An equipment tray inside a small combat robot is held at the front by one 2.2 x 13 mm tapping screw, driven from outside through a 2 mm plastic wall into a plastic lug. The lug's hole is 8.5 mm deep and should take about 6 mm of thread. This part goes between the screw's head (4.2 mm across, 1.8 mm high) and the wall, takes up the rest of the screw's length, spreads its pull, and shields the head from knocks; a steel scoop hangs 18 mm ahead of the wall. The wall's outer face is flat only to 1 mm outboard of the screw's axis; there the body's upright corner begins, rounded to 5 mm. Five are made a year.

The screw is 13 mm long and should reach 8 mm past the wall's outer face: 2 mm of wall and 6 mm of lug. That leaves 5 mm to fill under its head.

I make a round stud, 6.5 mm across, that stands 7 mm off the wall, with a 2.4 mm through hole. A counterbore, 4.5 mm across and 2 mm deep, puts the head's seat at 5 mm and sinks the 1.8 mm head just below the end. The 6.5 mm foot presses on 28.7 mm², about three times the area that the head alone would. A flat foot would not get that seat: it reaches 3.25 mm from the axis and the wall's flat ends at 1 mm, so about a third of it would hang over the rounded corner, with a gap of up to 0.5 mm. Only 18.6 mm² would bear, and a knock on that side could rock the stud. So the foot is flat only to 1 mm outboard of the axis. From there a heel, hollowed to the corner's 5 mm radius, reaches back by up to 0.5 mm and fills the gap. It also keeps the stud from turning, since it would have to climb the corner against the screw's pull.

It is turned, drilled and parted off from 6061-T6 bar, 7.6 mm long. Then the side of a 10 mm end mill, fed across the foot from the inboard side and stopped with its axis 1 mm past the stud's, cuts the flat and the hollow in one pass. If a body's corner stands proud, it is scraped until the flat of the foot touches too. The outer edge is chamfered by 0.7 mm, and 11 mm stay free to the scoop.

The model, in CadQuery:

```python
"""Front stud."""

import cadquery as cq

M2_CLEAR = 2.4
TAPPING_SINK_D = 4.5
STUD_D = 6.5
STUD_L = 7
STUD_EDGE = 0.7
STUD_SINK = 2
CORNER_R = 5
CORNER_Y = 1  # the body's rounded corner begins here, outboard (+y) of the screw's axis

# the foot is cut to the wall, z = 0, and its heel to the rounded corner
body = (
    cq.Workplane("XY")
    .box(2 * STUD_D, 4 * CORNER_R, 4 * CORNER_R)
    .edges("|X")
    .fillet(CORNER_R)
    .translate((0, CORNER_Y - CORNER_R, -2 * CORNER_R))
)

stud = (
    cq.Workplane("XY", origin=(0, 0, -CORNER_R))
    .circle(STUD_D / 2)
    .extrude(CORNER_R + STUD_L)
    .cut(body)
    .faces(">Z")
    .edges()
    .chamfer(STUD_EDGE)
    .faces(">Z")
    .workplane(origin=(0, 0, STUD_L))
    .cboreHole(M2_CLEAR, TAPPING_SINK_D, STUD_SINK)
)

result = stud
```
